In an outdoor fuse cutout, a coil spring presses a copper contact leaf down on the fuse's cap, and this part is what the spring pushes against. Measured from the axis of an M8 bolt and the top of the 25 mm wide steel bar it sits on, the bar ends 12 mm ahead, and the 23 mm spring pushes up at 107 mm with 59 N, or 68 N as the cap passes; a 4 mm pin with a 6.5 mm head rises from the leaf through the spring and must stop it after 3 mm of travel. The 25 x 1.6 mm leaf is clamped on top at the bolt and slopes down to the spring's foot from 31 mm ahead, a support plate 39 mm wide lies 8 to 13 mm below, none of these may turn on the bolt, and 30,000 sets are built a year.

The spring pushes up far ahead of the only bolt, so this is a cantilever that must also let the leaf through. It is not in the main current path, so it is stamped from 2 mm DC01 steel and galvanised.

The leaf passes through a slot 25.6 mm wide, which also keeps it straight. Only 18.4 mm of the 44 mm top is left beside the slot. As a flat plate that would see 68 x 81 / 12.3 mm³ = 448 MPa and yield. With the sides folded down 30 mm it is about 7 MPa. A 1 mm bead stiffens the flat top between slot and spring.

The sides are 40 mm apart inside, so they also hold the support plate, with 0.5 mm of play on each side. Two tabs cut from the top straddle the steel bar with 0.3 mm each side and stop the hood from turning. The pin runs in a 6.5 x 4.5 mm slot, long enough for the leaf's arc but too narrow for the pin's head.

CAD program (FreeCAD, mm):

```python
"""Hood. The origin is on the bolt's axis at the hood's top face, 2 mm above the top of the steel bar."""

import FreeCAD as App
import Part
from FreeCAD import Vector

BOLT_X, TUBE_X = 53, 160
BOLT_HOLE = 9
KEY_PLAY = 0.3
INSERT_W = 25
HOOD_FROM, HOOD_TO, HOOD_W, HOOD_H, HOOD_T, HOOD_BEND, HOOD_HEEL, HOOD_NOSE = -17, 135, 44, 30, 2, 3, 8, 20
BEAD_X, BEAD_L, BEAD_W, BEAD_H, BEAD_ROUND = 73, 48, 6, 1, 2.5
LANCE_X, LANCE_L, LANCE_H = 3, 18, 5  # two tabs of the hood straddle the steel bar
LEAF_SLOT_X, LEAF_SLOT_L = 33.5, 15  # the leaf comes up through the hood and is clamped on top of it
SEAT_X = TUBE_X - BOLT_X
LEAF_W = 25
GUIDE_SLOT = (6.5, 4.5)


def bar(width, height, radius):
    """A bar as long as the hood, standing on its lower rim, with the two long upper edges rounded."""
    box = Part.makeBox(HOOD_TO - HOOD_FROM, width, height, Vector(HOOD_FROM, -width / 2, -HOOD_H))
    top = height - HOOD_H
    edges = [e for e in box.Edges if e.CenterOfMass.z > top - 0.1 and abs(e.CenterOfMass.y) > 0.1]
    return box.makeFillet(radius, edges)


def rounded_box(length, width, height, radius, x, z):
    """A box centred on (x, 0) that stands on z, with its upright edges rounded."""
    box = Part.makeBox(length, width, height, Vector(x - length / 2, -width / 2, z))
    edges = [e for e in box.Edges if abs(e.CenterOfMass.z - z - height / 2) < 0.01]
    return box.makeFillet(radius, edges)


LANCE_Y, LEAF_SLOT_W = (INSERT_W + HOOD_T) / 2 + KEY_PLAY, LEAF_W + 2 * KEY_PLAY

hood = bar(HOOD_W, HOOD_H, HOOD_BEND + HOOD_T)
for x, radius in [(HOOD_FROM, HOOD_HEEL), (HOOD_TO, HOOD_NOSE)]:
    edges = [e for e in hood.Edges if (e.CenterOfMass - Vector(x, 0, -HOOD_H)).Length < 0.01]
    hood = hood.makeFillet(radius, edges)
hood = hood.cut(bar(HOOD_W - 2 * HOOD_T, HOOD_H - HOOD_T, HOOD_BEND))

slot_l, slot_w = GUIDE_SLOT
dx, r = (slot_l - slot_w) / 2, slot_w / 2
a, b = Vector(SEAT_X - dx, -r, 0), Vector(SEAT_X + dx, -r, 0)
c, d = Vector(SEAT_X + dx, r, 0), Vector(SEAT_X - dx, r, 0)
guide_slot = Part.Wire([
    Part.LineSegment(a, b).toShape(),
    Part.Arc(b, Vector(SEAT_X + slot_l / 2, 0, 0), c).toShape(),
    Part.LineSegment(c, d).toShape(),
    Part.Arc(d, Vector(SEAT_X - slot_l / 2, 0, 0), a).toShape(),
])

openings = [
    Part.makeCylinder(BOLT_HOLE / 2, HOOD_T, Vector(0, 0, -HOOD_T)),
    rounded_box(LEAF_SLOT_L, LEAF_SLOT_W, HOOD_T, HOOD_T / 2, LEAF_SLOT_X, -HOOD_T),
    Part.Face(guide_slot).extrude(Vector(0, 0, -HOOD_T)),
]
tabs = []
for side in (-1, 1):
    y = side * (LANCE_Y - LANCE_H / 2)
    openings.append(Part.makeBox(LANCE_L, LANCE_H, HOOD_T, Vector(LANCE_X - LANCE_L / 2, y - LANCE_H / 2, -HOOD_T)))
    tab_h = LANCE_H + HOOD_T / 2
    corner = Vector(LANCE_X - LANCE_L / 2, side * LANCE_Y - HOOD_T / 2, -tab_h)
    tabs.append(Part.makeBox(LANCE_L, HOOD_T, tab_h, corner))
for opening in openings:
    hood = hood.cut(opening)
hood = hood.multiFuse(tabs).removeSplitter()

# stiffening bead
bead = rounded_box(BEAD_L + 2 * BEAD_H, BEAD_W + 2 * BEAD_H, 2 * BEAD_H, BEAD_ROUND + BEAD_H, BEAD_X, -BEAD_H)
bead = bead.makeChamfer(BEAD_H, [e for e in bead.Edges if e.CenterOfMass.z > BEAD_H / 2])
hood = hood.fuse(bead).cut(bead.translated(Vector(0, 0, -HOOD_T)))

result = hood.removeSplitter()
Part.show(result)
```
